- A hatch lid of about 50 kg on a submersible's tower swings on this part, by hand, through 100°.
- Datum: the middle of the hinge axis.
- Fixed lugs lie from 226.5 to 241.5 on each side, the lid's arms from 242 to 257. All four eyes are bored 20.4.
- Between the lugs a torsion spring sits on a plastic arbor, bored 21. It bears on this part with about 1.8 kN, spread over 453.
- The part must not wander endwise, nor clamp the arms.
- It is drawn out sideways for service, after years in salt spray and sea water.
- Quantity: 1 a year.

Bright 316 bar of 20 mm fits the 20.4 eyes as it comes, so it is only sawn and tapped. Stainless matters here because a rusted rod would seize in its eyes and could not be drawn.

The spring is the main load: 1.8 kN × 453 / 8 = 102 N m. On a 20 mm bar that is 130 MPa.

The rod is 515 long, 0.5 beyond each arm's outer face. A screw and a large washer at each end tighten against the rod and not against the arm, so the lid still turns freely while the rod stays in place. Each end has an M12 thread, 26 deep. With no head or shoulder, the rod can leave by either side.

The model, in build123d:

```python
"""Hinge rod."""

import math
from build123d import *

X, Y, Z = Vector(1, 0, 0), Vector(0, 1, 0), Vector(0, 0, 1)
PORT, STARBOARD = 1, -1
SIDES = {PORT: "Port", STARBOARD: "Starboard"}


def tan(degrees):
    return math.tan(math.radians(degrees))


def at(origin=(0, 0, 0), z=Z, x=None):
    """The place at origin whose Z points along z, and whose X points toward x."""
    z = Vector(z).normalized()
    x = Vector(x) if x is not None else (X if abs(z.X) < 0.9 else Y)
    return Location(Plane(Vector(origin), (x - z * x.dot(z)).normalized(), z))


PITCH = {3: 0.5, 4: 0.7, 6: 1, 8: 1.25, 10: 1.5, 12: 1.75, 16: 2, 20: 2.5, 24: 3}
HINGE_HALF = 242
HINGE_T = 15
HINGE_ROD = 20


def rod(start, end, diameter, mode=Mode.ADD):
    run = Vector(end) - Vector(start)
    add(Solid.make_cylinder(diameter / 2, run.length, Plane(at(start, run))), mode=mode)


def disc(diameter, low, high, mode=Mode.ADD):
    rod((0, 0, low), (0, 0, high), diameter, mode)


def tap(size, points, way, depth):
    """Blind threads, each with its core hole three pitches deeper, and the drill's point."""
    core, deep = (size - PITCH[size]) / 2, depth + 3 * PITCH[size]
    profile = [(0, 0, 0), (size / 2, 0, 0), (size / 2, 0, depth), (core, 0, depth), (core, 0, deep), (0, 0, deep + core / tan(59))]
    hole = Solid.revolve(Face(Wire.make_polygon(profile)), 360, Axis.Z)
    add([at(point, way) * hole for point in points], mode=Mode.SUBTRACT)


half = HINGE_HALF + HINGE_T + 0.5
with BuildPart() as part:
    disc(HINGE_ROD, -half, half)
    for side in SIDES:
        tap(12, [(0, 0, side * half)], Z * -side, 26)

result = part.part
```
